This part is the back of a clean-room robot's frame and carries the rails of its lift. Heights run from its lower end, x from its middle.

- Two rails, 20 wide, at x = ±70, parallel; ten M5 screws each, 60 apart, the first at height 14.
- Plates below and above, 566.5 apart, have holes at x = ±45 and ±115 (M8 below, M6 above) and Ø10 dowels at ±133, all 10 in front of the cover behind.
- In front, a ball screw's bearing block has M6 threads at x = −136 and −112, heights 48.6 and 61.6.
- Also in front: a conduit clamp, M5 at x = 101 and 139, height 310; a clip, M5 at 134.5, height 352.
- Behind, a cover with a 289 wide flat has M4 holes at x = ±130, heights 30, 155, 280, 405 and 530. Its screws also earth it, so they need bare threads.
- A 5 mm setting pin passes at x = 0, height 85.
- The carriage twists the rails by 178 N m; the block brings 4 kN vertically.
- 120 a year.

Stiffness decides this plate. With 178 N m at mid-height and free ends, 20 mm of 6061 tilts about 0.7 mrad; 15 mm would tilt about 1.6. At 20 mm an M8 thread in the end also keeps 6 mm of metal on each side. The width is 288 mm, just inside the cover's flat.

It is milled. The back and outline come first, then both rail seats in one set-up, so that the seats are parallel whatever the outline does. Each seat is 2 mm deep and 24 mm wide. The rail is pushed against the left shoulder, and the spare 4 mm on its right leaves room to do so.

The bearing block's M6 screws come from behind, with their heads sunk 6.5 mm so that the cover lies flat. The rail threads are 13 mm deep and stay blind. The end holes are drilled in a jig, with reamed dowel holes to set the plate square between its neighbours. Anodising finishes it for the clean room; all threads are plugged for it and stay bare, since the cover's earth runs through them.

CAD program (FreeCAD, mm):

```python
"""Rail plate. Lies with its rail face up: x across, y up the robot from the base plate."""

import FreeCAD as App
import Part
from FreeCAD import Vector

PRESS = 0.02  # taken off every hole that grips a pin or a bearing's ring
ZERO_HOLE = 5.02
BODY_H = 600
SKIN_T = 1.5
REAR_SCREW_X, REAR_SCREW_Z = 130, (50, 175, 300, 425, 550)  # the rear cover braces the rail plate against the side posts
BASE_T = 20
TOP_T = 12
TOP_Z = BODY_H - SKIN_T - TOP_T
UPRIGHT_H, UPRIGHT_T = TOP_Z - BASE_T, 20
RAIL_PLATE_W = 288
RAIL_PLATE_SCREW_X = (-115, -45, 45, 115)
FRAME_DOWEL_X = (-133, 133)
FRAME_DOWEL = 10
RAIL_X = 70
RAIL_Z = 304
RAIL_PITCH = 60
RAIL_HOLES = 10
RAIL_SEAT = (24, 2)
RAIL_W = 20
SCREW_AT = (-124, 119)
SCREW_Z = 88
PILLOW_H = 25
PILLOW_SCREWS = (24, 13)
CAP_NIP = 0.4
CORNER_CLIP, HARNESS_CLIP, RISER_CLIP, CABLE_CLIP = 15, 16, 13, 7
CLIP_ARM = {CORNER_CLIP: 14.5, HARNESS_CLIP: 14.5, RISER_CLIP: 14, CABLE_CLIP: 12}  # from the bundle's axis to the screw
RAIL_CLIP_Z = 372
SADDLE_SCREWS = 38
FIXED_SADDLE = (120, 330)
LIFT_ZERO = (0, 105)
THREAD = {3: 0.5, 4: 0.7, 5: 0.8, 6: 1, 8: 1.25}
CLEAR = {3: 3.4, 4: 4.5, 5: 5.5, 6: 6.6, 8: 9}
SPOT = {3: 6.5, 4: 8, 5: 9.5, 6: 11, 8: 14}
FACING = {"+y": Vector(0, 1, 0), "-y": Vector(0, -1, 0), "+z": Vector(0, 0, 1), "-z": Vector(0, 0, -1)}


def grid_of(across, along, about=(0, 0)):
    return [(about[0] + i * across / 2, about[1] + j * along / 2) for i in (-1, 1) for j in (-1, 1)]


def on(points, z, facing="+z"):
    """Places on a level face, each with the direction that looks out of it."""
    return [(Vector(x, y, z), FACING[facing]) for x, y in points]


def drilled(solid, places, d, depth):
    return solid.cut([Part.makeCylinder(d / 2, depth, point, out * -1) for point, out in places])


def tapped(solid, places, d, depth):
    """A blind thread, drilled two pitches deeper."""
    solid = drilled(solid, places, d, depth)
    return drilled(solid, places, round(d - THREAD[d], 1), depth + 2 * THREAD[d])


def reamed(solid, places, d, depth):
    """A blind hole for a pin, with its pilot a little deeper."""
    solid = drilled(solid, places, d, depth)
    return drilled(solid, places, round(d - 0.2, 1), depth + 1)


def counterbored(solid, places, d, depth, sink):
    solid = drilled(solid, places, CLEAR[d], depth)
    return drilled(solid, places, SPOT[d], sink)


RAIL_SCREWS = [(s * RAIL_X, RAIL_Z + RAIL_PITCH * (k - (RAIL_HOLES - 1) / 2)) for s in (-1, 1) for k in range(RAIL_HOLES)]
RAIL_SEAT_X = [x + (RAIL_SEAT[0] - RAIL_W) / 2 for x in (-RAIL_X, RAIL_X)]  # each rail lies against its left shoulder
PILLOW_TOP = SCREW_Z - CAP_NIP
PILLOW_SCREW_AT = grid_of(*PILLOW_SCREWS, about=(SCREW_AT[0], PILLOW_TOP - PILLOW_H / 2))
FIXED_SADDLE_SCREWS = [(FIXED_SADDLE[0] + s * SADDLE_SCREWS / 2, FIXED_SADDLE[1]) for s in (-1, 1)]
REAR_SCREWS = [(s * REAR_SCREW_X, z) for s in (-1, 1) for z in REAR_SCREW_Z]
SINK_6 = 6.5

up = lambda points: [(x, z - BASE_T) for x, z in points]
plate = Part.makeBox(RAIL_PLATE_W, UPRIGHT_H, UPRIGHT_T, Vector(-RAIL_PLATE_W / 2, 0, -UPRIGHT_T))
for x in RAIL_SEAT_X:
    plate = plate.cut(Part.makeBox(RAIL_SEAT[0], UPRIGHT_H, RAIL_SEAT[1], Vector(x - RAIL_SEAT[0] / 2, 0, -RAIL_SEAT[1])))
plate = tapped(plate, on(up(RAIL_SCREWS), -RAIL_SEAT[1]), 5, 13)
plate = tapped(plate, on(up(FIXED_SADDLE_SCREWS + [(FIXED_SADDLE[0] + CLIP_ARM[HARNESS_CLIP], RAIL_CLIP_Z)]), 0), 5, 13)
plate = drilled(plate, on(up([LIFT_ZERO]), 0), ZERO_HOLE, UPRIGHT_T)
plate = counterbored(plate, on(up(PILLOW_SCREW_AT), -UPRIGHT_T, "-z"), 6, UPRIGHT_T, SINK_6)
plate = tapped(plate, on(up(REAR_SCREWS), -UPRIGHT_T, "-z"), 4, 9)
for y, facing, thread in ((0, "-y", 8), (UPRIGHT_H, "+y", 6)):
    plate = tapped(plate, on([(x, y) for x in RAIL_PLATE_SCREW_X], -UPRIGHT_T / 2, facing), thread, 17)
    plate = reamed(plate, on([(x, y) for x in FRAME_DOWEL_X], -UPRIGHT_T / 2, facing), FRAME_DOWEL - PRESS, 14)

result = plate
Part.show(result)
```
